Two jaws face each other on an underwater gripper. Design one that serves for both when turned over. Datum: midway between the pivots, y forward.
- It turns on a 4.9 mm pin, 10 mm to the side of the datum, in a fork 16.4 mm wide.
- A second 4.9 mm pin, parallel to the first, drives both jaws. It moves on the centreline from y = −5 (shut) to y = 3 (open), and pulls them shut with up to 630 N, of which the sea's pressure gives 150.
- That pin sits in a push rod's tongue, 4 mm thick and 8.4 mm wide, in the middle of the fork. The tongue reaches from 9 mm behind the pin to 5 mm ahead of it; both jaws must reach the pin without touching the tongue or each other.
- Pipes and ropes from 25 to 65 mm must be held and not squeezed out forward. Rubber 2 mm thick will be glued where they lie.
- Salt water and sand.
- 60 jaws a year.

The drive pin is shared, so I give each jaw a tail on one side only. It is 5.8 mm thick and starts 2.2 mm from the middle, which leaves 0.2 mm beside the tongue. Turned over, the second jaw's tail lies on the other side. A 5.2 mm slot in the tail lets the pin slide as the jaw swings, by 43° in all.

The inner edge is a hollow of 53 mm radius, 11.5 mm deep, with a tip that hooks inward and keeps a pipe from slipping out forward. A 65 mm pipe meets it with the jaw about 21° open, still well inside the hollow.

Shut on its tip, 94 mm out, a jaw presses with about 42 N. The blade is 16 mm thick and about 6 mm wide at its thin place beside the hollow, where this bends it to some 13 MPa. 6061 flat bar, milled from both sides and hard anodised against sand, is ample for that. No end mill can cut a sharp inside corner, so the one where the tail's front edge meets the blade has a 3 mm fillet; nothing passes close enough to touch it.

The model, in build123d:

```python
"""Jaw. y along the jaw. Its hollow draws round work to the middle; its forked tail is thinned to pass the rod's tongue and the other jaw's tail."""

import math
from build123d import *

JAW_L, JAW_T, JAW_LAP, JAW_PIVOT, JAW_PIN_D = 94, 16, 2.2, 10, 5
JAW_BOSS, JAW_BACK, JAW_TAIL = 5.5, [(20, 30), (17, 62), (4, JAW_L)], (13, 12, 5.2)  # tail: length, width, slot
JAW_HOLLOW_R = 53
JAW_HOLLOW_Y = 53
JAW_HOLLOW_DEEP = 11.5
JAW_ROOT_R = 3  # fillet between the tail's front edge and the blade, for an end mill
ROD_SHUT = -5
HANG = (Align.CENTER, Align.CENTER, Align.MAX)


def on(z, spots):
    return Locations(*[(x, y, z) for x, y in spots])


def bore(d, depth):
    Cylinder(d / 2, depth, align=HANG, mode=Mode.SUBTRACT)


TAIL_ANGLE = math.degrees(math.atan2(ROD_SHUT, -JAW_PIVOT))
JAW_HOLLOW_AT = (JAW_HOLLOW_DEEP - JAW_HOLLOW_R, JAW_HOLLOW_Y)

length, width, slot = JAW_TAIL
with BuildSketch() as blade:
    with BuildLine():
        back = Spline((JAW_PIVOT + JAW_BOSS, 0), *JAW_BACK)
        heel = CenterArc((JAW_PIVOT, 0), JAW_BOSS, 180, 180)
        Polyline(back @ 1, (0, JAW_L), (0, 18), heel @ 0)
    make_face()
    with Locations(JAW_HOLLOW_AT):
        Circle(JAW_HOLLOW_R, mode=Mode.SUBTRACT)
with BuildSketch() as tailed:
    add(blade.sketch)
    with Locations(Location((JAW_PIVOT, 0), TAIL_ANGLE)):
        Polygon((0, -JAW_BOSS), (length, -width / 2), (length, width / 2), (0, JAW_BOSS), align=None)
        with Locations((JAW_PIVOT - 0.3 + length / 2, 0)):
            SlotCenterToCenter(length, slot, mode=Mode.SUBTRACT)
    fillet(tailed.vertices().sort_by_distance((4, 3, 0))[0], JAW_ROOT_R)
with BuildPart() as p:
    extrude(blade.sketch, JAW_T / 2, both=True)
    extrude(Pos(Z=JAW_LAP) * tailed.sketch, JAW_T / 2 - JAW_LAP, dir=(0, 0, 1))
    with on(JAW_T / 2, [(JAW_PIVOT, 0)]):
        bore(JAW_PIN_D, JAW_T)

result = p.part
```
